- Needed: insulation between a small motor's two soldered tags and the bare metal floor beneath them, at 6 V.
- Datum: a point on the floor, x toward the motor, y across.
- Tags: x = 3.3 to 3.9, centred at y = -0.1 and 0.9, each 0.5 wide; undersides 0.325 mm above the floor. Their wires run off toward smaller x and larger y.
- The floor is flat from a rubber flange at x = 1 to the edge of the motor's pocket at x = 3.67, and 6.5 mm wide about y = 0.
- It must stay put when the case is opened. 5,000 a year.

With 0.325 mm under the tags, a drop of solder or a stray strand could reach the metal. PET film 0.1 mm thick insulates 6 V easily and leaves 0.225 mm of air.

The piece is 2.2 x 4.4 mm. Centred at x = 2.5, it runs from 1.4 to 3.6: clear of the rubber flange, and just short of the pocket's edge, where it would otherwise lift. That puts it under the free ends of the tags and the first stretch of the wires. The last 0.1 to 0.3 mm of each tag beside the motor stays over bare metal, with the air gap alone. The 4.4 mm width spans both tags with room for careless placing.

It is stuck down flat, so it needs no holes or tabs. Corners of 0.5 mm radius are less likely to peel than sharp ones. A simple steel-rule die blanks it from strip.

The model, in FreeCAD:

```python
"""Insulating film, drawn about its own centre, which lies at x = 2.5, y = 0 from the datum; z = 0 is the floor."""

import FreeCAD as App
import Part
from FreeCAD import Vector

FILM = (2.2, 4.4, 0.1)
FILM_R = 0.5

film = Part.makeBox(*FILM, Vector(-FILM[0] / 2, -FILM[1] / 2, 0))
corners = [
    e for e in film.Edges
    if abs(e.Vertexes[0].Z - e.Vertexes[-1].Z) > FILM[2] / 2
]
film = film.makeFillet(FILM_R, corners)

result = film
Part.show(result)
```
